- Base of a bench-top autosampler; it carries a drive head at the rear and a sample tray in front. 300 a year.
- Datum: x from the pan's middle, y rearward from the head's front face, z from the bench.
- Head: flat underside at z = 59, M5 threads at x = ±108, y = 38 and 68. Its screws have 10 mm washers, go in from below and need 1 mm of shift each way.
- Tray: 256 wide, y = -345 to 3, hung by its long rims, undersides at z = 34.4. Its body is 246.2 wide and reaches down to z = 9.5.
- Two tray stops on M4 screws at x = ±80, y = 1.2.
- Four rubber feet, 20 across, 6 high, on M4 screws into clinch nuts, whose 5.4 mm shanks are pressed into the floor from above.
- Two hoses leave rearward at x = 80 and 100, z = 38, in grommets for 12 mm holes.
- Load: 8.4 kg in all, and 27 N sideways at z = 193.
- Drips of salty, mildly acid water.

The tray needs two long edges at one height, and the head needs two ledges higher up. One folded sheet gives both, so the pan is 3 mm 5052, laser-cut, bent and powder-coated against the drips.

The side walls end at z = 34.4 under the tray's rims. Behind y = 27 they rise to z = 59 and turn inward as 29 mm flanges for the head. The floor's top lies at z = 9, which is 0.5 mm under the tray's lowest point.

The flanges have 7 mm holes, so the M5 screws can shift 1 mm each way. Below them, 12 mm holes in the floor let the 10 mm washers and the key through.

The feet stand 220 by 414 mm apart, nearly as far out as the bends allow, because the sideways force tips the machine with 27 × 0.193 = 5.2 N m. Corners are open at their roots so that the folds don't tear.

The model, in FreeCAD:

```python
"""Base pan. z = 0 is its underside, 6 mm above the bench; only TRAY_RIM_Z and HEAD_Z0 count from the bench."""

import math

import FreeCAD as App
import Part
from FreeCAD import Vector

CLEAR = {3: 3.4, 4: 4.5, 5: 5.5}
CLINCH = {3: (4.2, 6.3, 1.5), 4: (5.4, 7.9, 2), 5: (6.4, 8.7, 2)}  # shank, body, height
CORNER_GAP, CORNER_RELIEF = 0.3, 1.5  # folded box corners are open at their roots
FOOT_H = 6
PAN_W = 254
PAN_FRONT = -344
PAN_REAR = 106
PAN_T = 3
PAN_LIP, PAN_BACK, PAN_FLANGE = 25, 46.5, 29  # front wall, rear wall, flanges under the head
PAN_NOTCH_Y, PAN_NOTCH_Z = (8, 27), 23
FEET = [(x, y) for x in (-110, 110) for y in (-328, 86)]
BASE_SCREWS = [(x, y) for x in (-108, 108) for y in (38, 68)]
BASE_HOLE, ACCESS_HOLE = 7, 12  # play to align the head; way for the key
HOSE_HOLES, HOSE_HOLE, HOSE_Z = (80, 100), 12, 32  # in the rear wall
TRAY_STOPS = [(x, 1.2) for x in (-80, 80)]
TRAY_RIM_Z = 36
TRAY_T = 1.6
HEAD_Z0 = 59
PX = Vector(1, 0, 0)
PY = Vector(0, 1, 0)
PZ = Vector(0, 0, 1)
NY = Vector(0, -1, 0)
NZ = Vector(0, 0, -1)
SIDES = (-1, 1)


def holes(points, way, d, depth):
    """Holes from the points along way."""
    return [Part.makeCylinder(d / 2, depth, Vector(*p), way) for p in points]


def slab(x, y, z):
    return Part.makeBox(abs(x[1] - x[0]), abs(y[1] - y[0]), abs(z[1] - z[0]), Vector(min(x), min(y), min(z)))


def folded(outside, t, normal):
    """Section of a strip folded at right angles, inside radius t; its outer corners run anticlockwise about normal."""
    outer = [Vector(*p) for p in outside]
    left = [normal.cross((b - a).normalize()) * t for a, b in zip(outer, outer[1:])]
    inner = [p + a + b for p, a, b in zip(outer, [Vector()] + left, left + [Vector()])]
    points = outer + inner[::-1]
    folds = len(outer) - 2
    radii = [0] + [2 * t] * folds + [0, 0] + [t] * folds + [0]
    edges = []
    last = points[-1]
    for i, (p, r) in enumerate(zip(points, radii)):
        before = (points[i - 1] - p).normalize()
        after = (points[(i + 1) % len(points)] - p).normalize()
        start, end = p + before * r, p + after * r
        edges.append(Part.LineSegment(last, start).toShape())
        if r:
            middle = p + (before + after) * (r * (1 - math.sqrt(0.5)))
            edges.append(Part.Arc(start, middle, end).toShape())
        last = end
    return Part.Face(Part.Wire(edges))


a, t, back = PAN_W / 2, PAN_T, 2 * PAN_T + CORNER_RELIEF
side, riser = TRAY_RIM_Z - TRAY_T - FOOT_H, HEAD_Z0 - FOOT_H

y0 = PAN_FRONT + back
across = folded([(-a, y0, side), (-a, y0, 0), (a, y0, 0), (a, y0, side)], t, NY)
x0 = back - a
along = folded([(x0, PAN_FRONT, PAN_LIP), (x0, PAN_FRONT, 0), (x0, PAN_REAR, 0), (x0, PAN_REAR, PAN_BACK)], t, PX)
between = (t + CORNER_GAP - a, a - t - CORNER_GAP)
sheet = [
    across.extrude(PY * (PAN_REAR - PAN_FRONT - 2 * back)),
    along.extrude(PX * (2 * (a - back))),
    slab(between, (PAN_FRONT, PAN_FRONT + t), (back, PAN_LIP)),
    slab(between, (PAN_REAR - t, PAN_REAR), (back, PAN_BACK)),
]
cuts = []
for s in SIDES:
    wall = (s * a, s * (a - t))
    sheet.append(slab(wall, (PAN_FRONT, PAN_REAR), (back, side)))
    y0 = PAN_NOTCH_Y[1]
    corners = [(s * a, y0, back), (s * a, y0, riser), (s * (a - PAN_FLANGE), y0, riser)][::s]
    sheet.append(folded(corners, t, NY).extrude(PY * (PAN_REAR - y0)))
    cuts.append(slab(wall, PAN_NOTCH_Y, (PAN_NOTCH_Z, side)))
cuts += holes([(x, y, 0) for x, y in FEET], PZ, CLINCH[4][0], t)
cuts += holes([(x, y, 0) for x, y in TRAY_STOPS], PZ, CLEAR[4], t)
cuts += holes([(x, y, 0) for x, y in BASE_SCREWS], PZ, ACCESS_HOLE, t)
cuts += holes([(x, y, riser) for x, y in BASE_SCREWS], NZ, BASE_HOLE, t)
cuts += holes([(x, PAN_REAR, HOSE_Z) for x in HOSE_HOLES], NY, HOSE_HOLE, t)

pan = sheet[0].multiFuse(sheet[1:]).removeSplitter()
result = pan.cut(cuts).removeSplitter()
Part.show(result)
```
